We balance each drone with steel weights in the nose, and the avionics battery rides there too. This deck carries both. One per aircraft, 60 a year.

Measured from the nose tip (y aft) and the floor (z up):

- The deck's top is at z 301, level with the tray behind it.
- Behind it stands a 3 mm frame with its front face at y 163.5 and a slot 40.2 mm wide on the centre line, open at the top and with its floor at z 294.9.
- Up to four weights, 76 × 38 mm and 0.35 kg each, stack at y 86 on two upright M4 studs 48 mm apart. They come off and go on often, from above.
- The battery, 105 mm across the nose, 35 mm long and 0.3 kg, sits at y 126 under a 20 mm strap.
- The shell closes in toward the nose and the belly; its inside comes as a surface. The deck is bonded to it and needn't reach ahead of y 60.

At 3 g the load is 50 N.

Fifty newtons is little for a deck held along both sides, so the studs settle the thickness. They need T-nuts driven in from below, and a 6 mm barrel wants 6 mm of birch plywood. Their holes are 5.5 mm.

The outline and holes are laser cut. The shell leans in two directions here, and a square edge would touch it only along a line. The sides are therefore bevelled on the router to the shell's inside, less 0.16 mm for glue, so the full thickness is bonded.

The deck runs from y 60 to the frame, and a 40 mm tab enters the frame's slot to set its height and centre. Two slots of 22 × 5 mm, at y 106 and 146, let the strap pass down close to the battery's front and rear faces, so it can't creep.

CAD program (CadQuery, mm):

```python
"""Nose deck. Bonded into the nose, level with the battery tray: it carries the trim weights and the system battery.
Here z = 0 is the deck's underside, 295 above the floor; y runs aft from the nose tip."""

import math
import cadquery as cq

SHELL = 1.4  # fuselage and hatch
PLY, THICK_PLY = 3, 6
FRAME_BOND = 0.16
T_NUT_D = 5.5
HULL = [
    (0.4, 4, 327, 331, 335, 2, 2, 0, 0),
    (10, 21, 311, 331, 350, 2, 2, 0, 0),
    (40, 41, 290, 330, 374, 2, 2.1, 0, 0),
    (100, 66, 263, 329, 404, 2, 2.3, 0, 0),
    (200, 96, 232, 331, 449, 2, 2.6, 0, 0),
    (320, 120, 209, 342, 491, 2, 3, 0, 0),
    (470, 135, 195, 363, 517, 2.05, 3.5, 0, 0),
    (650, 142, 189, 387, 525, 2.15, 4, 0, 0.02),
    (850, 145, 192, 402, 514, 2.3, 4, 0.2, 0.14),
    (1050, 145, 206, 407, 498, 2.4, 3.7, 0.35, 0.23),
    (1230, 141, 227, 408, 483, 2.4, 3.4, 0.45, 0.3),
    (1400, 126, 241, 403, 468, 2.5, 3.2, 0.4, 0.3),
    (1560, 102, 249, 396, 452, 2.6, 3.2, 0.2, 0.18),
    (1760, 72, 261, 386, 429, 2.6, 3.2, 0.05, 0.08),
]
HULL_STATIONS = [0.4, 2, 5, 10, 17, 27, 40, 58, 80, 108, 142, 185, 235, 295, 365, *range(440, 1761, 88)]
HULL_DRAFT = 0.05  # back and belly fall away from the seam
NOSE_FRAME_Y = 165
TRAY_Z = 298
STRAP = (20, 1)
STRAP_SLOT = 5
NOSE_DECK_FRONT, NOSE_DECK_TAB = 60, 40
TRIM_Y = 86
TRIM_STUDS = 48
SYSTEM_BATTERY, SYSTEM_BATTERY_Y = (35, 105, 42), 126  # across the nose


def between(rows, at):
    """The row at a station, on curves that pass through the given rows and never overshoot them."""
    steps = [b[0] - a[0] for a, b in zip(rows, rows[1:])]
    rates = [[(v - u) / h for u, v in zip(a, b)] for a, b, h in zip(rows, rows[1:], steps)]
    slopes = [rates[0], *([2 * p * q / (p + q) if p * q > 0 else 0 for p, q in zip(a, b)] for a, b in zip(rates, rates[1:])), rates[-1]]
    k = min(max(sum(r[0] <= at for r in rows) - 1, 0), len(steps) - 1)
    t, h = (at - rows[k][0]) / steps[k], steps[k]
    return [(1 + 2 * t) * (1 - t) ** 2 * a + t * (1 - t) ** 2 * h * p + t * t * (3 - 2 * t) * b + t * t * (t - 1) * h * q
            for a, b, p, q in zip(rows[k], rows[k + 1], slopes[k], slopes[k + 1])]


def curve(points, ends):
    """A spline with one step of its parameter from point to point."""
    points = [cq.Vector(*p) for p in points]
    ways = [cq.Vector(*e).normalized() * (b - a).Length for e, (a, b) in zip(ends, (points[:2], points[-2:]))]
    return cq.Edge.makeSpline(points, tangents=ways, parameters=list(range(len(points))), scale=False)


def quarter(half, high, full, lean, draft, wall, count=8):
    """Evenly spaced points (across, up) from a section's widest place to its crown, at an even wall from the section outside it."""
    fine, points = [], [(half, 0)]
    for k in range(201):
        rise, out = math.sin(k * math.pi / 400) ** (2 / full), math.sin((200 - k) * math.pi / 400) ** (2 / full)
        across = (half + wall - lean * (high + wall) * rise) * out
        fine.append(cq.Vector(across, (high + wall - draft * across) * rise, 0))
    run = [0]
    for a, b in zip(fine, fine[1:]):
        run.append(run[-1] + (b - a).Length)
    for s in (run[-1] * k / count for k in range(1, count)):
        i = sum(r <= s for r in run) - 1
        along = (fine[i + 1] - fine[i]).normalized()
        point = fine[i] + along * (s - run[i]) + cq.Vector(-along.y, along.x, 0) * wall
        points.append((point.x, point.y))
    return [*points, (0, high)]


def arches(y, half, low, chine, top, full_up, full_down, lean_up=0, lean_down=0, draft=0, wall=0):
    """A section across y: one arch above the chine and one below it."""
    edges, half = [], half - wall * (math.hypot(1, lean_up) - 1)
    for high, full, lean in ((top - chine, full_up, lean_up), (low - chine, full_down, lean_down)):
        side, way = quarter(half, abs(high), full, lean, draft, wall), math.copysign(1, high)
        points = [(x, y, chine + way * z) for x, z in side] + [(-x, y, chine + way * z) for x, z in side[-2::-1]]
        edges.append(curve(points, [(-lean, 0, way), (-lean, 0, -way)]))
    return cq.Wire.assembleEdges(edges)


def inside(row_at, y, wall):
    """The row (y, half width, bottom, chine, top, ...) of the room inside a wall; a negative wall lies outside."""
    here, on = row_at(y)[1:], row_at(y + 0.01)[1:]
    slopes = [(b - a) / 0.01 for a, b in zip(here, on)]
    shift = wall * math.sin(math.atan(slopes[0]))
    for k, way in ((0, -1), (1, 1), (3, -1)):
        here[k] += slopes[k] * shift + way * wall * math.hypot(1, slopes[k])
    return y + shift, *here


def hull_row(y):
    return between([(math.sqrt(r[0]), *r[1:]) for r in HULL], math.sqrt(y))


def hull(wall=0.0):
    """The fuselage as one solid, or the room inside that wall."""
    stations = HULL_STATIONS[:-1] + [HULL_STATIONS[-1] + 2 * wall]
    return cq.Solid.makeLoft([arches(*inside(hull_row, y, wall), HULL_DRAFT, wall) for y in stations])


TRIM_SPOTS = [(side * TRIM_STUDS / 2, TRIM_Y) for side in (1, -1)]
TRAY_TOP = TRAY_Z + PLY

rear = NOSE_FRAME_Y - PLY / 2
room = cq.Workplane(obj=hull(SHELL + FRAME_BOND)).translate((0, 0, THICK_PLY - TRAY_TOP))
result = (
    cq.Workplane("XY")
    .moveTo(0, (NOSE_DECK_FRONT + rear) / 2)
    .rect(300, rear - NOSE_DECK_FRONT)
    .extrude(THICK_PLY)
    .moveTo(0, NOSE_FRAME_Y)
    .rect(NOSE_DECK_TAB, PLY)
    .extrude(THICK_PLY)
    .pushPoints(TRIM_SPOTS)
    .circle(T_NUT_D / 2)
    .cutBlind(THICK_PLY)
    .pushPoints([(0, SYSTEM_BATTERY_Y + side * (SYSTEM_BATTERY[0] + STRAP_SLOT) / 2) for side in (1, -1)])
    .rect(STRAP[0] + 2, STRAP_SLOT)
    .cutBlind(THICK_PLY)
    .intersect(room)  # its edges are bevelled to the shell
)
```
